- Joins one drive wheel of a floor scrubber, 320 kg with both tanks full, to its welded chassis. Two per machine, 400 a year.
- Datum: the wheel axle, 100 mm above the floor.
- Floor plate: its underside is 116 above the axle, from 140 ahead to 390 behind. This part carries it from below.
- Two 4 mm cross webs meet the inner face at 52 to 56 ahead and behind, from the floor plate down to 20 below the axle.
- A cross beam, 30 deep under the floor plate, meets it at 205 to 330 behind.
- Gearmotor inside and bearing housing (88 mm flange) outside share four M6 screws on a 72 mm circle, at 45°. The motor's 47 mm spigot passes through.
- Water hose in grommets for 22 mm holes, 98 above the axle: at 95 and 345 behind on the right, at 345 only on the left.
- Wheel load up to 1.6 kN, 79 mm outside the outer face.
- Wet floors; stay 40 mm clear of the ground.

The rail is a flat profile, so I cut it by laser from 6 mm S235, which welds to the rest of the chassis and is coated with it.

Under the floor plate it is a strip 38 mm deep, which leaves 8 mm below the cross beam for its weld. At the axle it widens into a cheek that ends 50 mm below the centre, 6 mm past the housing's flange. The cheek also reaches about 4 mm beyond the webs at their lower ends, enough for a fillet weld.

The wheel bends the cheek sideways with 1.6 kN × 82 mm = 131 N m. Just above the flange it is 130 mm wide, so on its own it would see about 168 MPa. The webs behind it take much of that.

The spigot's hole is 47.3 mm and the screw holes 6.6 mm. Both hose holes are in every rail; the left side leaves one empty, and one drawing then serves both sides.

The model, in FreeCAD:

```python
"""Side rail, drawn flat: x runs to the rear and y up. The origin is on the floor under the axle, which is at y = 100."""

import math
import FreeCAD as App
import Part
from FreeCAD import Vector


def polar(start, length, angle):
    return start[0] + length * math.cos(math.radians(angle)), start[1] + length * math.sin(math.radians(angle))


CHASSIS_Z = 220
OUTLET_X = 345
PLATE, HEAVY = 4, 6
FLOOR_X = (-140, 390)
UNDER_Z = CHASSIS_Z - PLATE
RAIL_Z = 178
WEB_X = 52
WATER_Z = 198
WATER_X = 95
WAY_D = 22
WHEEL_D = 200
AXLE_Z = WHEEL_D / 2
BEARING_D = 47
HOUSING_PCD = 72


def outline(corners):
    """A face through corners (x, y) or (x, y, radius)."""
    points = [Vector(c[0], c[1], 0) for c in corners]
    bends = []
    for i, c in enumerate(corners):
        p = points[i]
        if len(c) == 2:
            bends.append([p])
            continue
        to_last = (points[i - 1] - p).normalize()
        to_next = (points[(i + 1) % len(points)] - p).normalize()
        half = to_last.getAngle(to_next) / 2
        inward = (to_last + to_next).normalize()
        setback = c[2] / math.tan(half)
        middle = p + inward * (c[2] / math.sin(half) - c[2])
        bends.append([p + to_last * setback, middle, p + to_next * setback])
    edges = []
    for i, bend in enumerate(bends):
        edges.append(Part.LineSegment(bends[i - 1][-1], bend[0]).toShape())
        if len(bend) == 3:
            edges.append(Part.Arc(*bend).toShape())
    return Part.Face(Part.Wire(edges))


def ring(diameter, count, start=0):
    return [polar((0, 0), diameter / 2, start + 360 * k / count) for k in range(count)]


cheek = WEB_X + PLATE + 2
rail = outline([(-110, UNDER_Z), (-110, RAIL_Z, 10), (-cheek - 10, RAIL_Z - 20, 20), (-cheek, AXLE_Z - 50, 30), (cheek, AXLE_Z - 50, 30), (cheek + 8, RAIL_Z, 20),
                (FLOOR_X[1] - 8, RAIL_Z, 14), (FLOOR_X[1] - 8, UNDER_Z)]).extrude(Vector(0, 0, HEAVY))

holes = [Part.makeCylinder(BEARING_D / 2 + 0.15, HEAVY + 2, Vector(0, AXLE_Z, -1))]
for x, y in ring(HOUSING_PCD, 4, 45):
    holes.append(Part.makeCylinder(3.3, HEAVY + 2, Vector(x, AXLE_Z + y, -1)))
for x in (WATER_X, OUTLET_X):
    holes.append(Part.makeCylinder(WAY_D / 2, HEAVY + 2, Vector(x, WATER_Z, -1)))

result = rail.cut(holes)
Part.show(result)
```
